A copper water tube, 9.53 mm thick, lies half sunk in the back of a hot block and must be pressed into place by a plate that also cools power electronics. Datum is on the centre line of the block's back, 96 mm below its upper end, x across and z up. The tube's legs run at x = ±22 from the top to z = -50, where a 22 mm bend joins them. The block has M5 threads at x = ±33, z = -62, 8 and 76.

Two M6 bolts with 10 mm heads at x = ±42, z = 64, and a 30 mm window holder at z = -39, must stay reachable. Another part begins at z = 96, and side walls stand at x = ±84.5, with wiring already tied to them. Four 20 W MOSFETs are screwed on at z = 50, x = -17, 7, 31 and 55, beside a 25 W rectifier and a contactor. The other screws, as (x, z), are M5 for the rectifier at (-61, 64); M4 for the contactor at (41, -73) and (41, -19), a thermal switch at (-54, 24) and an earth lug at (-48, -50); M3 for a power board's four standoffs at x = -34 and 72, z = -7 and 85, and for cable tie mounts at (0, -18), (-34, -18), (-71, -31) and (-22, -75). Wiring passes the plate within 21 mm of the walls: between z = -25 and 23 and between -69 and -47 along the wall at x = -84.5, and between z = -1 and 21 and between -69 and -47 along the other. 400 a year.

Clamping and cooling both want a stiff, flat conductor: 6061-T6, milled to 12.7 mm. A half-round bed, 4.8 mm deep, takes the tube's exposed half and leaves 7.9 mm of metal above it. Six counterbored M5 screws pull it down along both legs.

The MOSFETs sit close to the water. The farthest is 33 mm from a leg, and for the last 9 mm its path also carries the heat of the MOSFET at x = 31. In a strip 22 mm wide that costs about (20 x 0.024 + 40 x 0.009) / (167 x 0.0127 x 0.022) = 18 K.

Holes of 11 mm pass the bolts' heads and one of 31 mm the window holder. The plate is 154 mm wide, 7.5 mm clear of each wall. Four open notches in its sides let the tied wiring pass as the walls go on, so no plug is threaded through a hole. Their 8.5 mm corner radii suit the cutter for the outline. M4 and M5 threads go right through; M3 threads are blind, 7.5 mm deep, and stay clear of the tube's bed.

The part in CadQuery (millimetres):

```python
"""Cold plate. Clamps the hairpin tube in its bed, with thermal compound, and carries the power devices over and beside it.

Here y is the brief's z, and z = 0 is the outer face, which carries the devices; the block's back is at z = -12.7
"""

import math

import cadquery as cq

HEIGHT = 256
CLEAR = {3: 3.4, 4: 4.5, 5: 5.5, 6: 6.6}
PLATE_T = 32
CBORE_D, CBORE_DEPTH = 9.5, 6
TUBE_X = 22
TUBE_SEAT = 9.6
HAIRPIN_Z = -50
BLOCK_L = HEIGHT - 2 * PLATE_T
HEAD_T = 14
LEG_Z = 39
BREAK = 2
TAIL = HEAD_T + BREAK - BLOCK_L / 2
BOLT_X = 42
BOLT_Z = 64
BOLT_HOLES = [(x, BOLT_Z) for x in (-BOLT_X, BOLT_X)]
MOUNTS = [(x, z) for x in (-33, 33) for z in (-62, 8, 76)]
COLD_W = 154
COLD_TOP = 92
COLD_T = 12.7
BOLT_ACCESS = 11
WINDOW_ACCESS = 31
COLD_THREAD = {3: 7.5, 4: COLD_T + 2, 5: COLD_T + 2}
PCB_INSET = 5
POWER_SIZE = (116, 102)
POWER_AT = (19, 39)
RECTIFIER_AT = (-61, 64)
SWITCH_AT = (-54, 24)
BOND_AT = (-48, -50)
CONTACTOR_AT = (41, -46)
FET_X = [-36, -12, 12, 36]
FET_HOLE_Y = 11
CONTACTOR_EAR = 27
NOTCH_DEPTH, NOTCH_R = 13.5, 8.5
COLD_NOTCHES = [(-1, -1, 48), (-1, -58, 22), (1, 10, 22), (1, -58, 22)]  # side, place, width: for the 15 V supply, earth, RF and signals
MOUNT_SCREW = 10
COLD_TIES = {"middle": (10, -18, 180), "left": (-44, -18, 0), "earth": (-71, -41, 90), "earth cross": (-12, -75, 180)}


def tapped(size, core, thread, spare=2):
    """What drill and tap take out under z = 0."""
    return (
        cq.Workplane("XZ")
        .polyline([(0, 0), (size / 2, 0), (size / 2, -thread), (core / 2, -thread), (core / 2, -thread - spare), (0, -thread - spare - 0.3 * core)])
        .close()
        .revolve(360, (0, 0), (0, 1))
    )


def corners(size):
    return [(x * (size[0] / 2 - PCB_INSET), y * (size[1] / 2 - PCB_INSET)) for x in (-1, 1) for y in (-1, 1)]


POSTS = [(POWER_AT[0] + x, POWER_AT[1] + y) for x, y in corners(POWER_SIZE)]
FETS = [(POWER_AT[0] + x, POWER_AT[1] + FET_HOLE_Y) for x in FET_X]
TIE_SCREWS = [(x + MOUNT_SCREW * math.cos(math.radians(turn)), y + MOUNT_SCREW * math.sin(math.radians(turn)))
              for x, y, turn in COLD_TIES.values()]
EARS = [(CONTACTOR_AT[0], CONTACTOR_AT[1] + y) for y in (-CONTACTOR_EAR, CONTACTOR_EAR)]
COLD_TAPS = {3: [*POSTS, *FETS, *TIE_SCREWS], 4: [SWITCH_AT, BOND_AT, *EARS], 5: [RECTIFIER_AT]}
TAP_DRILL = {3: 2.5, 4: 3.3, 5: 4.2, 6: 5, 8: 6.8}


def hairpin_bed():
    """The hairpin's room, as seen on a block's back: half of it in the block, half in the plate that clamps it."""
    start = COLD_TOP + 10
    path = (
        cq.Workplane("XY")
        .moveTo(-TUBE_X, start)
        .lineTo(-TUBE_X, HAIRPIN_Z)
        .threePointArc((0, HAIRPIN_Z - TUBE_X), (TUBE_X, HAIRPIN_Z))
        .lineTo(TUBE_X, start)
    )
    return cq.Workplane("XZ", origin=(-TUBE_X, start, 0)).circle(TUBE_SEAT / 2).sweep(path)


plate = (
    cq.Workplane("XY")
    .moveTo(0, (COLD_TOP + TAIL) / 2)
    .rect(COLD_W, COLD_TOP - TAIL)
    .extrude(-COLD_T)
)

# The wiring passes in open notches, so that each side plate can go on with its leads tied to it
for side, at, length in COLD_NOTCHES:
    notch = cq.Workplane("XY").box(2 * NOTCH_DEPTH, length, 3 * COLD_T).edges("|Z").fillet(NOTCH_R)
    plate = plate.cut(notch.translate((side * COLD_W / 2, at, 0)))

plate = (
    plate
    .pushPoints(BOLT_HOLES).hole(BOLT_ACCESS)
    .pushPoints([(0, -LEG_Z)]).hole(WINDOW_ACCESS)
    .cut(hairpin_bed().translate((0, 0, -COLD_T)))
    .pushPoints(MOUNTS).cboreHole(CLEAR[5], CBORE_D, CBORE_DEPTH)
)

for size, places in COLD_TAPS.items():
    tap = tapped(size, TAP_DRILL[size], COLD_THREAD[size], 1.3)
    for x, y in places:
        plate = plate.cut(tap.translate((x, y, 0)))

result = plate
```
